- Lets a small screw clamp a servo's mounting tab through a hole that is much too wide for it.
- Tab: aluminium, 2.5 mm thick. The hole is 4.2 mm across, its centre 3.25 mm from the tab's end, and a 2.8 mm slot opens it to that end.
- Screw: M2.5, with a head 4.5 mm across, tightened from above into a metal bracket under the tab.
- The screw must press the tab onto the bracket, for grip and for cooling.
- Sideways load: up to 60 N at each screw when the servo stalls.
- Fitted and removed by hand; splashes of water.
- Four to a servo, 12,000 a year.

Without this part the 4.5 mm head would overlap the 4.2 mm hole by only 0.15 mm all round, and the screw could wander sideways. I turn a flanged sleeve from 6061-T6 bar and anodise it. Being the tab's own metal, it doesn't corrode against it when wet.

- The shank is 4.15 mm across, a hand fit in the hole, and too wide to leave by the 2.8 mm slot.
- The 2.7 mm bore passes the M2.5 screw with 0.1 mm all round.
- The flange, 5.2 mm across and 0.4 mm thick, widens the overlap on the tab to 0.5 mm.
- The shank is 2.4 mm long, 0.1 mm less than the tab's thickness. It never reaches the bracket, so all the screw's force clamps the tab.

Sideways, 60 N on 4.15 × 2.4 mm is 6 MPa, which is trivial. A 0.2 mm chamfer starts the shank in the hole.

The model, in CadQuery:

```python
"""Eyelet."""

import cadquery as cq

edge_break = 0.2
tab_thickness = 2.5
mount_hole_d = 4.2
end_float = 0.1
eyelet_flange_d, eyelet_flange, eyelet_bore, eyelet_play = 5.2, 0.4, 2.7, 0.05

# From the flange's top down to the shank's end; the tab's top is z = 0.
shank_d = mount_hole_d - eyelet_play
shank_length = tab_thickness - end_float

result = (
    cq.Workplane("XY")
    .circle(shank_d / 2)
    .extrude(-shank_length)
    .faces("<Z")
    .chamfer(edge_break)
    .union(cq.Workplane("XY").circle(eyelet_flange_d / 2).extrude(eyelet_flange))
    .cut(
        cq.Workplane("XY", origin=(0, 0, -shank_length))
        .circle(eyelet_bore / 2)
        .extrude(shank_length + eyelet_flange)
    )
)
```
